Seven small air-operated valves stand on a 12 mm polypropylene board in an acid cabinet; this part carries one and keeps the nuts of its tie screws from turning or dropping out, because the valve's upper parts come off yearly from the open side while its body stays in the pipework. The body's 60 x 56 mm foot lies 10 mm above the board, with pipe fittings at its two 56 mm wide ends; four M5 tie screws on a 46 mm square end 0.5 mm above the board, in nuts 8 mm across flats and 4.7 mm high. Each tie is tightened with 0.3 N m, and in service pulls with up to 240 N more (7 bar on a 40 mm seal gives 880 N, the poppet adds 84, shared by four); acid fumes, 5 to 40 °C, 420 pieces a year.

The nuts must stay on the board while the tie screws are out, so the base gets screws of its own. It is a 10 mm PP plate, milled to 60 x 84 mm. The extra width forms a 14 mm ear on each side that has no pipe fitting. An M5 screw in each ear, 35 mm from the middle, can be reached from the open side, and its head clears the body by 2.75 mm.

Four pockets in the underside, 8.2 x 10 mm and 6.2 deep, hold the nuts. With 0.2 mm of play across the flats they can't turn, and the board closes the pockets, so they can't fall out.

Above each pocket 3.8 mm of plastic remains. Tightening gives about 0.3 / (0.2 x 0.005) = 300 N. With the 240 N that makes up to 540 N. The nut is chamfered, and may bear on a circle of only 6.9 mm round the 5.5 mm hole: 13.6 mm², or 40 MPa. PP yields at about 30 MPa, so straight on the plastic the nuts could sink in and the ties go slack.

Each pocket therefore has room for a stainless plate of 8 x 9.8 x 1 mm between nut and plastic, with a 5.5 mm hole and the pocket's corner radius. It goes in before the nut, and spreads the 540 N over about 49 mm², or 11 MPa. PP may creep under that too, so it needs a test over time.

CAD program (OpenSCAD, mm):

```openscad
// Valve base.

$fn = 96;

CUTTER_R = 5;  // the plate's outside corners
CLEAR = 5.5;  // M5
PLAY = 0.2;

length = 60;
side = 56;
feet = [0];
nut = [8, 4.7];  // width, height
nut_pocket = [10, 2.5];  // length, corner radius
nut_plate = 1;  // thickness of the stainless plate that keeps each nut from sinking into the plastic
tie_pitch = 46;

BASE_T = 10;
BASE_EAR = 14;
TIE_TIP = 0.5;  // the tie screws come in from the open side, and end in captive nuts this far over the valve board; they take only 0.3 N m, to limit the plastics' creep
nut_seat = nut[1] + TIE_TIP;
eps = 0.01;


// Rectangular pads or pockets with corner radius r.
module slab(w, h, start, end, r) {
    translate([0, 0, start])
        linear_extrude(end - start)
            offset(r)
                square([w - 2 * r, h - 2 * r], center = true);
}

module valve_feet() {
    for (x = feet, s = [-1, 1])
        translate([x, s * (side + BASE_EAR) / 2, 0])
            children();
}

module ties() {
    for (sx = [-1, 1], sy = [-1, 1])
        translate([sx * tie_pitch / 2, sy * tie_pitch / 2, 0])
            children();
}

module clearance_hole() {
    translate([0, 0, -eps])
        cylinder(d = CLEAR, h = BASE_T + 2 * eps);
}


difference() {
    slab(length, side + 2 * BASE_EAR, 0, BASE_T, CUTTER_R);
    ties() {
        slab(nut[0] + PLAY, nut_pocket[0], -eps, nut_seat + nut_plate, nut_pocket[1]);
        clearance_hole();
    }
    valve_feet() clearance_hole();
}
```
